- Job: cool a 5 V regulator (TO-220F package) that sheds 3 W, in a flat audio unit without a fan. Surrounding air reaches 45 °C; aim for about 60 °C on this part.
- Datum, in mm: the floor, below the regulator's hole, at the face it bolts to.
- Regulator: M3 screw at height 23.6.
- Floor: steel, 1 thick, with M3 clearance holes 3 behind the face and 18 to each side. Screws come from below.
- Air: slots 2.5 wide, in floor and roof alike, run from 14 to 34 behind the face. Their pitch is 6 sideways, from -27 to +33.
- Room: 35 deep behind the face, 33.5 to each side; roof at 38.5.
- Quantity: 4,000 a year.

With no fan, air must rise by itself from the floor's slots to the roof's, so the fins stand upright and their gaps lie over the slots. A 12 mm fin pitch is twice the slot pitch. Each 3 mm fin then stands on steel beside the slots, and each 9 mm gap has two slots below it.

Six fins, 27 mm deep, on a 6 mm wall make a body of 63 x 33 x 33 mm with about 160 cm² of surface. The foot also passes heat into the steel floor. I estimate 3 to 5 K/W together, so at most 45 + 3 x 5 = 60 °C, still to be tested.

The section is constant, so it is extruded in aluminium 6063 and sawn to height. Fins no deeper than three gaps keep the extrusion die sound. The wall is thick enough for an M3 thread for the regulator and for two threads, 8 mm deep, from below. Black anodising helps it radiate.

The model, in FreeCAD:

```python
"""Heat sink. Air rises between its fins from the floor's vents to the roof's, and its foot passes heat into the floor."""

import FreeCAD as App
import Part
from FreeCAD import Vector

VENT_PITCH = 6
PCB = 1.6
SHORT_SPACER = 6
SINK_H, SINK_WALL, SINK_TAP = 33, 6, 8  # it stands on the floor, its fins between the vents
FIN, FINS, FIN_PITCH = (27, 3), 6, 2 * VENT_PITCH
SINK_L = (FINS - 1) * FIN_PITCH + FIN[1]
TAB_Z = 16
SINK_TAB_Z = SHORT_SPACER + PCB + TAB_Z
SINK_SCREWS = [(SINK_WALL / 2, s * 1.5 * FIN_PITCH) for s in (-1, 1)]


def sink_section():
    corners, tip = [], SINK_WALL + FIN[0]
    for y in (i * FIN_PITCH - SINK_L / 2 for i in range(FINS)):
        corners += [(SINK_WALL, y), (tip, y), (tip, y + FIN[1]), (SINK_WALL, y + FIN[1])]
    return [(0, -SINK_L / 2), *corners[1:-1], (0, SINK_L / 2)]


points = [Vector(x, y, 0) for x, y in sink_section()]
sink = Part.Face(Part.makePolygon(points + points[:1])).extrude(Vector(0, 0, SINK_H))
sink = sink.cut(Part.makeCylinder(3 / 2, SINK_WALL, Vector(0, 0, SINK_TAB_Z), Vector(1, 0, 0)))
for d, depth in ((3, SINK_TAP), (2.5, SINK_TAP + 1.5)):
    for x, y in SINK_SCREWS:
        sink = sink.cut(Part.makeCylinder(d / 2, depth, Vector(x, y, 0)))

result = sink
Part.show(result)
```
